After a coil is in its stator slot, something must close the slot toward the rotor, hold the wires back and insulate them from the tooth tips.

- Radii from the motor axis. The bore is at 36.5; the mouth between the tips is 2.4 mm wide out to 37.5, then opens to 6.1 mm at 38.5.
- The slot is already lined from 38.5 outward; between the linings it is 5.6 mm wide there and 6.5 mm at radius 42.
- The lined length is 125 mm, 2.5 mm beyond the iron at each end.
- It is pushed in from one end, past 46 turns of 1.06 mm wire.
- From wire to iron, at least 2 mm along any surface.
- Class F, varnished and baked in place; 120,000 a year.

A flat strip would close the mouth but leave a straight path from the wires past its edges to the tips. A U solves that: its back lies under the tips and its legs run outward along the inside of the lining. They lap it by 3.5 mm, which is the surface path to the iron inside the slot. Round the ends the path is shorter, the 2.5 mm by which wedge and lining stand out of the iron, and still over the 2 mm asked.

Bare polyester film is only class B, so the strip is polyester film faced on both sides with resin-filled polyester fleece, which is class F. It is sold ready formed to a U, so the piece is only sawn to length, 125 mm like the lining. At 0.35 mm it is stiff enough to be pushed in from the end and takes little room from the wire.

The U is over 5.5 mm wide, more than twice the mouth, so it cannot come out toward the rotor, and its back stays 1.55 mm behind the bore. The corners are bent to 0.5 mm inside, which lets them sit under the sloping tips. The legs spread with the slot.

The model, in FreeCAD:

```python
"""Slot wedge."""

import math
import FreeCAD as App
import Part
from FreeCAD import Vector

LAMINATIONS = 240
LAMINATION_T = 0.5
STACK_L = LAMINATIONS * LAMINATION_T
SLOTS = 24
TOOTH_W = 4
SHOULDER_R = 38.5
SLOT_PITCH = 360 / SLOTS
LINER_T, LINER_CUFF = 0.25, 2.5
LINER_L = STACK_L + 2 * LINER_CUFF
WEDGE_T, WEDGE_BEND_R, WEDGE_LAP = 0.35, 0.5, 3.5  # a U of film under the tooth tips, whose legs lap the liner on its inside
WEDGE_BACK_R, WEDGE_END_R = 38.05, SHOULDER_R + WEDGE_LAP


def slot_half_width(radius, lining=0):
    """Teeth have parallel flanks, so a slot widens outward."""
    half = math.radians(SLOT_PITCH / 2)
    return radius * math.tan(half) - (TOOTH_W / 2 + lining) / math.cos(half)


def wedge_filling(depth):
    """What the slot wedge embraces, at that depth under its outer face."""
    back = WEDGE_BACK_R + depth
    points = [Vector(u, side * slot_half_width(u, LINER_T + depth), 0) for u, side in ((back, -1), (WEDGE_END_R, -1), (WEDGE_END_R, 1), (back, 1))]
    filling = Part.Face(Part.makePolygon(points + points[:1])).extrude(Vector(0, 0, LINER_L))
    bends = [e for e in filling.Edges if abs(e.CenterOfMass.x - back) < 1e-4 and abs(e.CenterOfMass.z - LINER_L / 2) < 1e-4]
    return filling.makeFillet(WEDGE_BEND_R + WEDGE_T - depth, bends)


wedge = wedge_filling(0).cut(wedge_filling(WEDGE_T))

result = wedge
Part.show(result)
```
